The foot of a refrigerator's glass door, 594 mm wide and 40 mm thick, this rail joins uprights 35 mm wide in front and 25 mm behind, and carries 15.2 kg of glazing on two blocks, 60 mm long and 20 mm deep. From its hinge end, underside and front, the glass starts 36 mm up and 3 mm back, with an 8 mm edge seal to hide; a hinge block 30.8 mm deep, centred 17.5 mm back and reaching 27.5 mm along, enters last, from below; and a stop plate's M5 screws pass 42.5, 162.5 and 282.5 mm along, 17.5 mm back, into a steel bar inside. Barbed feet enter the rear: a gasket's, with a 6.6 mm head and 3.6 mm neck, 16.5 mm up, and a glazing bead's 30 mm up; a 150 N pull 568 mm from the pivot can load the stop, and 3,000 are needed yearly.

Glass weight and the door stop both load this rail, so its top and bottom walls are 2 mm thick. Each glazing block puts 75 N on 60 mm of the top wall, which spans a 31.5 mm hollow: 6.1 N·mm per mm of length / (2²/6) = 9 MPa, low for PVC.

A pull against the stop gives 150 × 568 / 240 = 355 N at each outer screw, or 355 / (5 × 2) = 36 MPa on the edge of its hole, before counting the grip between plate and bar. The holes are 5.5 mm.

The section is extruded in PVC, which insulates and can be welded at the mitres. Its body is 33 mm high, 3 mm below the glass, and the front lip rises to 46 mm, which hides the seal. A rear groove with a 4 mm mouth holds the gasket; a second takes the glazing bead.

The hinge block's notch, 27.6 × 31 mm, is routed through the bottom wall only and leaves 0.1 mm round the block.

CAD program (OpenSCAD, mm):

```openscad
// Bottom rail. x runs up from its underside and y back from its front;
// z runs along it from the middle, with the hinge end at z = -297.

$fn = 96;

WIDTH = 594;
SIDE = WIDTH / 2;
DOOR_THICK = 40;
// face widths
STILE = 35;
RAIL = 46;
STILE_BODY = 25;
RAIL_BODY = 33;
RAIL_WALL = 2;
GLASS_LIP = 3;
PIVOT_V = 17.5;
PIVOT = SIDE - STILE_BODY / 2;  // from the middle of the door
NOTCH = [27.6, 2, 33];  // length, front, rear
NOTCH_R = 2;
STOP_MID = 150;
STOP_PITCH = 120;
STOP_SCREWS = [for (k = [-1:1]) PIVOT + k * STOP_PITCH - STOP_MID];
eps = 0.01;

// Holes along x, through whatever lies within reach of each place.
module pierce(places, d, reach = 5) {
    for (p = places)
        translate(p)
            rotate([0, 90, 0])
                cylinder(d = d, h = 2 * reach, center = true);
}

// A profile along z; it has this length at x = 0, and each end falls back by slope * x.
module mitred(length, slope = 1) {
    intersection() {
        linear_extrude(2 * length, center = true)
            children();
        rotate([90, 0, 0])
            linear_extrude(120, center = true)
                polygon([for (p = [[-20, -1], [60, -1], [60, 1], [-20, 1]])
                    [p[0], p[1] * (length / 2 - slope * p[0])]]);
    }
}

// Hollow PVC: front with four shallow grooves, glass lip, a groove for the gasket's dart and one for the bead.
module rail_section(face, body, wall) {
    g = body / 2;
    rear = DOOR_THICK;
    ribs = [for (k = [1:4], p = [[-0.8, 0], [0, 0.3], [0.8, 0]])
        [face * k / 6 + p[0], p[1]]];
    bead = [for (p = [[1.4, 0], [1.4, 5], [4.4, 5], [4.4, 1.5], [3.5, 1.5], [3.5, 0]])
        [body - p[0], rear - p[1]]];
    dart = [for (p = [[2, 0], [2, 1.5], [3.5, 1.5], [3.5, 5],
                      [-3.5, 5], [-3.5, 1.5], [-2, 1.5], [-2, 0]])
        [g + p[0], rear - p[1]]];
    outline = concat(
        [[0, 0.8], [0.8, 0]],
        ribs,
        [[face - 4, 0], [face, 1.8], [face, GLASS_LIP], [body, GLASS_LIP], [body, rear]],
        bead,
        dart,
        [[0, rear]]
    );
    between = [
        [body - 5.9, rear - 6.5], [body - 5.9, rear - 1.5],
        [g + 5, rear - 1.5], [g + 5, rear - 6.5]
    ];
    chamber = concat(
        [[wall, 2], [body - wall, 2], [body - wall, rear - 6.5]],
        between,
        [[g - 5, rear - 6.5], [g - 5, rear - 1.5], [wall, rear - 1.5]]
    );
    difference() {
        polygon(outline);
        polygon(chamber);
    }
}

// Through a rail's outer wall; the hinge block goes in here once the frame is welded.
module hinge_notch(end) {
    length = NOTCH[0];
    front = NOTCH[1];
    rear = NOTCH[2];
    translate([-eps, (front + rear) / 2, end * SIDE])
        rotate([90, 0, 90])
            linear_extrude(RAIL_WALL + 2 * eps)
                offset(r = NOTCH_R)
                    square([rear - front - 2 * NOTCH_R, 2 * length - 2 * NOTCH_R], center = true);
}

difference() {
    mitred(WIDTH, STILE / RAIL)
        rail_section(RAIL, RAIL_BODY, RAIL_WALL);
    hinge_notch(-1);
    pierce([for (x = STOP_SCREWS) [0, PIVOT_V, -x]], 5.5);
}
```
